The bronze wheel of our screw jack needs a lower radial bearing, and the same part has to stop the screw at full extension.

Take heights from the housing's underside. The housing has a 32 mm bore from a ledge at z 6.5 up to its floor at z 9.5; below the ledge it is open to 30 mm. On the floor rests a thrust bearing washer with a 26 mm bore. It carries 5 kN and must sit on the housing, not on your part. The wheel's foot, 21.94 mm across, turns from z 7 to 13.5, where the hub steps out to 24.94 mm.

A 25 mm steel collar on the screw rises against your underside at z 6.5, with up to 17.5 kN in an overrun. Grease should stay above. Make 1,500 a year.

The stop load decides the material. The collar touches a ring between 22 and 25 mm across, so the pressure is 17,500 / 111 mm² = 158 MPa. Free-cutting steel 11SMnPb30 takes that, and bronze turns well against it.

The bush is turned from bar. Its flange, 32.04 mm across, presses into the 32 mm bore down to the ledge. The flange's top is at z 9.4, 0.1 mm below the floor, so the thrust washer bears on the housing but still traps the bush when the collar pushes up.

A 25.5 mm neck rises through the washer's 26 mm bore to z 13, stopping 0.5 mm short of the hub's step. This gives the foot about 5 mm of journal without adding height. The 22 mm bore leaves 0.06 mm of play, small enough to hold back most of the grease.

The model, in CadQuery:

```python
"""Wheel bush. Its underside stops the screw when extended."""

import cadquery as cq

HEIGHT = 50
MID = HEIGHT / 2  # height of the mesh
EDGE = 0.5  # usual chamfer
FACE = 9
THRUST_H = 11
RIM_FOOT = MID - FACE / 2
FLOOR = RIM_FOOT - THRUST_H
LOWER_BORE, LOWER_FOOT, LOWER_TOP = 22, 6.5, 13  # the bush in which the hub's foot runs; it also shuts the grease in
LOWER_OD, LOWER_FLANGE, LOWER_NECK_D = 32, FLOOR - 0.1, 25.5  # its flange is pressed into the floor, and trapped by the thrust washer
BUSH_TIGHT = 0.04


def turned(*profile):
    """A body of revolution about z, from (diameter, z) corners."""
    return (
        cq.Workplane("XZ")
        .polyline([(d / 2, z) for d, z in profile])
        .close()
        .revolve(360, (0, 0), (0, 1))
    )


flange = LOWER_OD + BUSH_TIGHT
result = turned(
    (LOWER_BORE, LOWER_FOOT),
    (flange - 2 * EDGE, LOWER_FOOT),
    (flange, LOWER_FOOT + EDGE),
    (flange, LOWER_FLANGE),
    (LOWER_NECK_D, LOWER_FLANGE),
    (LOWER_NECK_D, LOWER_TOP),
    (LOWER_BORE + 2 * EDGE, LOWER_TOP),
    (LOWER_BORE, LOWER_TOP - EDGE),
)
```
